Four of these pillars keep a robot's tool plate straight over an 8 mm stroke, so 3,200 are needed a year. Measured from the pillar's lower end, it stands in a 7 H7 seat, 10 mm deep, in the aluminium plate; above that, 2 mm balls in an 8×12 mm cage roll on it without play between 16.5 and 40.5 mm, and the robot's flange closes the space at 44 mm. Each pillar takes 25 N sideways, acting 72 mm below the plate's upper face, with point loads of about 23 N from single balls, in grease that dirt and splashes can reach.

Balls pressing with 23 N on a point need a fully hard race, so the pillar is 100Cr6: both ends turned on bright bar, hardened through to 60 HRC, then foot and race plunge-ground together, centreless, with a stepped wheel, so that they share an axis and the ends need no centre holes.

The foot is 7.03 mm and is pressed in 10 mm deep. It is the weakest section. With 25 N x 72 mm = 1.8 N m at the plate's face it sees about 53 MPa, which is little for this steel.

The race is 8 mm and runs at full diameter from 11 to 41.5 mm, so the balls stay on it with 1 mm to spare at the tip. At 42.5 mm overall, the pillar stops 1.5 mm short of the robot. Tapers 1 mm long, 0.25 mm a side, find the seat at one end and lead into the preloaded balls at the other.

The part in FreeCAD (millimetres):

```python
"""Guide pillar."""

import FreeCAD as App
import Part
from FreeCAD import Vector

PILLAR_D = 8
PILLAR_L = 42.5
PILLAR_SEAT_D = 7  # H7
PILLAR_SEAT = 10
PILLAR_FOOT_D = PILLAR_SEAT_D + 0.03  # u6, pressed down to the seat's floor
TAPER_L = 1  # the tapers that find a seat or lead into the balls
TAPER_DROP = 0.25  # a side


def foot(d, length):
    """The tapered end by which the pillar stands in the tool plate."""
    taper = Part.makeCone(d / 2 - TAPER_DROP, d / 2, TAPER_L)
    shank = Part.makeCylinder(d / 2, length - TAPER_L, Vector(0, 0, TAPER_L))
    return taper.fuse(shank)


pillar = foot(PILLAR_FOOT_D, PILLAR_SEAT).multiFuse([
    Part.makeCone(PILLAR_FOOT_D / 2, PILLAR_D / 2, TAPER_L, Vector(0, 0, PILLAR_SEAT)),
    Part.makeCylinder(
        PILLAR_D / 2,
        PILLAR_L - PILLAR_SEAT - 2 * TAPER_L,
        Vector(0, 0, PILLAR_SEAT + TAPER_L),
    ),
    Part.makeCone(
        PILLAR_D / 2,
        PILLAR_D / 2 - TAPER_DROP,
        TAPER_L,
        Vector(0, 0, PILLAR_L - TAPER_L),
    ),
])

result = pillar.removeSplitter()
Part.show(result)
```
